This piece carries an arm support on top of a back strut and turns about an upright axis.

Datum: that axis, and the top face of the strut's collar. A 12 mm journal rises from the collar, with its retaining ring 28.3 mm up. Two flanged polymer bushes run on it: 14 mm outside, 9 mm long, plus a 1 mm flange. A 20 × 1 mm tube leaves horizontally, its axis 14 mm up and its end 11.5 mm out; it has an upright 5.3 mm hole 26 mm out.

A 4 mm pin stands 5 mm out of the collar on a 12.5 mm radius. With the arm straight ahead it is 150° round from the tube, on the front side. Travel ends 30° inward and 90° outward. The left side mirrors all this, and one piece must serve both.

The tube brings 13 N m of twist and 3.5 N m of sideways bending. 400 a year; sweat and dust.

Bearing, tube seat and stop must stay true to each other, so I mill them in one block of 6061-T6, anodised black.

The body is 26 mm high: with two bush flanges it leaves 0.3 mm of end play under the ring. The 14 mm H7 bore holds a bush at each end, centred 17 mm apart. The combined 13.4 N m then puts 790 N on each, or 7 MPa.

The tube enters a 20.2 mm seat, 26 mm deep, which stops 4 mm short of the bore. A 5.3 mm hole takes a cross bolt. Twist loads the bolt with 13 / 0.020 = 650 N at each wall, and the 2.9 mm of metal above and below the tube carries that at 45 MPa.

The stop is an arc groove in the underside, 4.4 mm wide and 120° long. Centred opposite the tube, it gives 30° and 90° on either hand. Only a 6 mm rim is widened to 32 mm to hold it; the 4.5 mm depth clears the pin by 0.5 mm.

CAD program (build123d, mm):

```python
"""Swivel head. The origin lies on the upright axis, 14 mm above the collar's top face; the tube leaves along +x, and the stop groove faces down."""

import math
from build123d import *

EDGE = 0.5
SWIVEL_IN, SWIVEL_OUT = 30, 90
SWIVEL_SEAT = 14
HEAD_SIZE, HEAD_R, HEAD_RIM, HEAD_HUB_R, HEAD_WIDTH, HEAD_REACH, HEAD_BOLT = 26, 16, 6, 10.5, 24, 37, 26
DOWEL_R = 12.5
DOWEL_GROOVE = 4.4
DOWEL_DEPTH = 4.5
BAR_SEAT = 20.2
BAR_START = 11
BOLT_HOLE = 5.3


def polar(r, angle):
    return r * math.cos(math.radians(angle)), r * math.sin(math.radians(angle))


def outline(corners):
    """A face through corners (x, y) or (x, y, radius)."""
    face = Face(Wire.make_polygon([corner[:2] for corner in corners]))
    for x, y, *radius in corners:
        if radius:
            face = face.fillet_2d(radius[0], [face.vertices().sort_by_distance((x, y, 0))[0]])
    return face if face.normal_at().Z > 0 else -face


def mouths(part, d):
    return [e for e in part.edges().filter_by(GeomType.CIRCLE) if abs(e.radius - d / 2) < 1e-3]


def head_plan(rim):
    """The head's outline, with or without the rim that carries its stop groove."""
    with BuildSketch() as plan:
        half = [(-HEAD_HUB_R, HEAD_HUB_R, HEAD_HUB_R - 0.5), (BAR_START, HEAD_WIDTH / 2), (HEAD_REACH, HEAD_WIDTH / 2, 1)]
        add(outline(half + [(x, -y, *r) for x, y, *r in half[::-1]]))
        if rim:
            Rectangle(BAR_START, HEAD_WIDTH, align=(Align.MIN, Align.CENTER))
            Circle(HEAD_R)
            fillet(plan.vertices().filter_by_position(Axis.X, 1, HEAD_R), 12)
    return plan.sketch


with BuildPart() as head:
    extrude(head_plan(False), HEAD_SIZE / 2, both=True)
    extrude(Plane.XY.offset(-HEAD_SIZE / 2) * head_plan(True), HEAD_RIM)
    Hole(SWIVEL_SEAT / 2)  # H7, for bushes 12 x 14
    with BuildSketch(Plane.YZ.offset(BAR_START)):
        Circle(BAR_SEAT / 2)
    extrude(amount=HEAD_REACH, mode=Mode.SUBTRACT)
    chamfer(mouths(head, SWIVEL_SEAT) + [max(mouths(head, BAR_SEAT), key=lambda e: e.center().X)], EDGE)
    with Locations((HEAD_BOLT, 0)):
        Hole(BOLT_HOLE / 2)
    with BuildSketch(Plane.XY.offset(-HEAD_SIZE / 2)):
        SlotArc(Edge.make_three_point_arc(*(polar(DOWEL_R, 180 + k * (SWIVEL_IN + SWIVEL_OUT) / 2) for k in (-1, 0, 1))), DOWEL_GROOVE)
    extrude(amount=DOWEL_DEPTH, mode=Mode.SUBTRACT)

result = head.part
```
